We need a thin guard between a joint's fixed shell and the slip ring turning in front of it, to keep dust and fingers from the tracks and from an electronics pocket in the shell. The shell's front face is the datum: a 52 mm disc with a pad 18 mm wide reaching 34 mm from the axis. The turning part passes 0.7 mm in front. Its track disc reaches 58.3 mm in diameter, and a 42 mm shaft flange turns through the middle. A fixed brush block, 6 × 3.4 mm, must reach through to the tracks, centred 27.8 mm from the axis on the pad's centre line. There is no load, the room is dry, and 1,200 are needed a year.

With 0.7 mm between fixed and turning faces there is no room for screws. Self-adhesive polycarbonate film, 0.5 mm thick, leaves a 0.2 mm running gap and does not conduct. A steel-rule die cuts the whole outline at once.

The disc is 59.6 mm across. It overhangs the shell's 52 mm face so that it covers the track disc right to its 58.3 mm edge. On top it follows the pad and so closes the electronics pocket.

The bore is 43 mm, 0.5 mm clear of the shaft flange all round. The brush window is 6.4 × 3.8 mm, which leaves 0.2 mm on each side of the block, so the film can be stuck on after the brushes are in place.

The part in CadQuery (millimetres):

```python
"""Track shield. Self-adhesive film on the output shell's front, a narrow gap away from the slip ring.

z = 0 is the side toward the slip ring; the glued side, at z = 0.5, lies on the shell's front face. The axis is at x = y = 0, with the pad toward +y.
"""

import cadquery as cq

SMALL_CORNER = 1.1
TRACK_BORE = 43
SHIELD_D = 59.6
SHIELD_T = 0.5
PAD_W, PAD_TOP, PAD_EDGE, PAD_BLEND = 18, 34, 2.5, 3.2
BRUSH_W = 6
BRUSH_H = 3.4
BRUSH_Y = 27.8
BRUSH_PLAY = 0.4


def padded(diameter, blend, thickness):
    """A round outline with the encoder pad on top."""
    pad = (
        cq.Workplane("XY")
        .center(0, PAD_TOP / 2)
        .rect(PAD_W, PAD_TOP)
        .extrude(thickness)
        .edges("|Z and >Y")
        .fillet(PAD_EDGE)
    )
    return (
        cq.Workplane("XY")
        .circle(diameter / 2)
        .extrude(thickness)
        .union(pad)
        .edges("|Z")
        .filter(lambda e: abs(abs(e.Center().x) - PAD_W / 2) < 0.01 and 0 < e.Center().y < diameter / 2)
        .fillet(blend)
    )


brush_window = (
    cq.Workplane("XY")
    .center(0, BRUSH_Y)
    .rect(BRUSH_W + BRUSH_PLAY, BRUSH_H + BRUSH_PLAY)
    .extrude(SHIELD_T)
    .edges("|Z")
    .fillet(SMALL_CORNER)
)

shield = (
    padded(SHIELD_D, PAD_BLEND, SHIELD_T)
    .cut(cq.Workplane("XY").circle(TRACK_BORE / 2).extrude(SHIELD_T))
    .cut(brush_window)
)

result = shield
```
